Background: the battery door of an outdoor instrument closes on a foam seal. A thumb slider on the outside moves 4 mm and locks the door to the cover behind it. This part links the slider to a keyhole in that cover. The port door has the same catches.

Depths run inward from the door's outer surface at the slider:
- Door: 1.8 mm thick, with a slot 3.3 mm wide.
- Behind it, a wave washer, 3.2 × 7 mm, works at 0.7 mm height with 10 N and holds the slider on.
- Cover: from 3.7 to 6.1 mm deep. The keyhole's entry is 5.6 mm wide, its slot 3 mm.
- A cap closes the keyhole 8.4 mm deep.
- The slider is ASA, 5.1 mm high over the stud, and must not come off. Its blind hole for the stud is 2.42 mm wide and 3.9 mm deep.

The closing action should pull the door onto its foam. Allow 15 N a catch. Wet and gritty; 12,000 a year.

Every feature here is round, so the stud is turned from bar in one go. Stainless 303 cuts freely and stands the rain.

From the inside out: a 5 mm head passes the 5.6 mm entry and hooks behind the 3 mm slot. Its upper edge is a short ramp, so that sliding draws the door in the last 0.3 mm. The head's flat then lies 6.2 mm deep, 0.1 behind the cover. A 2.5 mm neck runs in the slot; 15 N load it to just 3 MPa.

Next comes a 5 mm collar, 2.5 mm deep, which is the washer's seat and leaves it its 0.7 mm. A 3 mm stem guides the stud in the door's slot.

The outer end is 2.5 mm across, 3.5 long and knurled. It is pressed into the slider, so nothing can work loose as a screw might. The head ends 7.8 mm deep, clear of the cap.

CAD program (build123d, mm):

```python
"""Catch stud. z = 0 is the door's outer surface at the slider; z points outward, so depths are negative."""

from build123d import *

def outline(corners):
    """A closed sketch through corners (x, y), or (x, y, radius) where rounded."""
    with BuildSketch() as shape:
        Polygon(*[c[:2] for c in corners], align=None)
        for x, y, radius in (c for c in corners if len(c) == 3):
            fillet(shape.vertices().sort_by_distance((x, y, 0))[0], radius)
    return shape.sketch


def section(profile):
    """Half a turned piece, through corners (r, z); a third number is a chamfer, or a radius if negative."""
    corners = []
    for before, (r, z, *edge), after in zip(profile[-1:] + profile, profile, profile[1:] + profile[:1]):
        if edge and edge[0] > 0:
            corners += [tuple(Vector(r, z) + (Vector(*near[:2]) - Vector(r, z)).normalized() * edge[0])[:2] for near in (before, after)]
        else:
            corners.append((r, z, -edge[0]) if edge else (r, z))
    return outline(corners)


def turn(profile, mode=Mode.ADD):
    revolve(Plane.XZ * section(profile), Axis.Z, mode=mode)


CATCH_RAMP, CATCH_TIP = [(2.5, -6.5), (2.1, -6.2)], (1.25, 3.5)  # the ramp draws the door onto its foam; the tip's knurl isn't drawn
CATCH_STUD = [(0, -7.8), (2.5, -7.8, 0.3), *CATCH_RAMP, (1.25, -6.2), (1.25, -3.3), (2.5, -3.3), (2.5, -2.5),
              (1.5, -2.5), (1.5, 0), (CATCH_TIP[0], 0), (*CATCH_TIP, 0.4), (0, CATCH_TIP[1])]
profile = CATCH_STUD

with BuildPart() as piece:
    turn(profile)

result = piece.part
```
